In the racking gear of a ship's circuit breaker, a nut on a screw travels 43.8 mm in a straight line and has to swing a 20 mm shaft above it by 23.6° to either side; this lever, 1,000 a year, joins the nut's inner trunnion to the shaft, and a second one shares the load at the outer end. The trunnion's axis runs 50 mm below the shaft's, and the floor lies 65 mm below it; the trunnion is 8 mm in diameter and reaches 9.5 mm out from the nut's side. In a short circuit, with the gear at one end of its travel, the lever must hold 222 N m; in normal racking it passes on 62 N m.

As the nut runs straight and the lever swings, the trunnion's distance from the shaft grows from 50 to 50 / cos 23.6° = 54.6 mm. A round eye would jam, so the lever ends in an open slot, 8.2 mm wide for the 8 mm trunnion. The slot begins 1 mm above the trunnion's nearest place, and the prongs end 59 mm from the shaft. That still backs the trunnion at its farthest, and the corners swing clear of the floor by 5 mm.

At that end the short circuit presses a prong with 222 N m / 54.6 mm = 4.1 kN. Each prong is 8.9 mm wide and 9.53 mm thick. It bends hardest 2 mm up the slot's round end, 47 mm from the shaft, where it is 9.4 mm wide: 4,070 × 7.6 / 141 mm³ = 219 MPa, about 62% of what S355 bears.

The lever is flat, so it is laser-cut from plate. The 20 mm bore is reamed, with a ring of 8 mm round it, and the lever is welded to the shaft and zinc-plated with it.

The part in FreeCAD (millimetres):

```python
"""Racking fork."""

from math import sqrt
import FreeCAD as App
import Part
from FreeCAD import Vector

CAM_T = 9.53
RACK_Z = 48
RACK_SHAFT = (135, 98)
RACK_D = 20


def lobes(t, upper, lower):
    """Two eyes (z, radius) joined by their tangents; a flat piece across X, about its middle plane."""
    (z1, r1), (z2, r2) = upper, lower
    s = (r1 - r2) / (z1 - z2)
    c = sqrt(1 - s * s)
    x = -t / 2
    left1, right1 = Vector(x, -r1 * c, z1 - r1 * s), Vector(x, r1 * c, z1 - r1 * s)
    left2, right2 = Vector(x, -r2 * c, z2 - r2 * s), Vector(x, r2 * c, z2 - r2 * s)
    wire = Part.Wire([
        Part.Arc(left1, Vector(x, 0, z1 + r1), right1).toShape(),
        Part.LineSegment(right1, right2).toShape(),
        Part.Arc(right2, Vector(x, 0, z2 - r2), left2).toShape(),
        Part.LineSegment(left2, left1).toShape(),
    ])
    return Part.Face(wire).extrude(Vector(t, 0, 0))


drop = RACK_SHAFT[1] - RACK_Z

tail = Part.makeBox(CAM_T, 26, drop + 9 - 30, Vector(-CAM_T / 2, -13, -drop - 9))
tail = tail.makeFillet(3, [e for e in tail.Edges if abs(e.Length - CAM_T) < 1e-6])
fork = lobes(CAM_T, (0, 18), (-30, 13)).fuse(tail).removeSplitter()

slot = lobes(2 * CAM_T, (1 - drop, 4.1), (-2 * drop, 4.1))
bore = Part.makeCylinder(RACK_D / 2, 2 * CAM_T, Vector(-CAM_T, 0, 0), Vector(1, 0, 0))

result = fork.cut(slot).cut(bore)
Part.show(result)
```
